A servo reads its output angle from a disc magnet, 4 mm in diameter and 2 mm thick, magnetised across its diameter, which this part holds on the lower end of the steel output shaft. Taking the shaft's end face as z 0, the sensor chip's top lies at z −7.3 and wants the magnet 1 mm above it, while the shaft offers a hole 3 mm in diameter and 3.4 mm deep inside a ground journal that must keep its size. Shaft, holder and magnet are later lowered together through a bearing with a 6 mm bore; the holder only turns with the shaft, ±90°, carries no load beyond the magnet's weight, and is needed 4,000 times a year.

Steel close to the magnet would draw its field away from the chip, so the holder is brass C360, turned from bar with the stem first. A body 6.3 mm long puts the magnet's face at z −6.3, 1 mm above the chip, and leaves 4.3 mm of brass between magnet and shaft.

The body is 5.6 mm in diameter, so it passes the bearing with 0.2 mm a side. The magnet sits flush in a pocket of 4.1 × 2 mm with 0.75 mm of wall round it.

A press fit would swell the journal. The stem is therefore 2.96 mm in diameter, with 0.04 mm of play for adhesive, and 2.5 mm long, so the body's shoulder meets the shaft before the stem reaches the bottom of the hole. A 0.3 mm chamfer leads it in. The magnet is bonded as well.

The model, in CadQuery:

```python
"""Magnet carrier. Brass, so that it holds the magnet's field away from the steel shaft.

Origin: the middle of the magnet's end, stem up; the shaft's end face lies at z 6.3 here.
"""

import cadquery as cq

LEAD_IN = 0.3
STEM_D = 3
STEM_PLAY = 0.04
STEM_L = 2.5
CARRIER_D, CARRIER_H = 5.6, 6.3  # ends 1 above the Hall chip
MAGNET_D, MAGNET_H, MAGNET_PLAY = 4, 2, 0.05

result = (
    cq.Workplane("XY")
    .circle(CARRIER_D / 2)
    .extrude(CARRIER_H)
    .union(cq.Workplane("XY").circle((STEM_D - STEM_PLAY) / 2).extrude(CARRIER_H + STEM_L))
    .faces(">Z")
    .edges()
    .chamfer(LEAD_IN)
    .cut(cq.Workplane("XY").circle((MAGNET_D + 2 * MAGNET_PLAY) / 2).extrude(MAGNET_H))
)
```
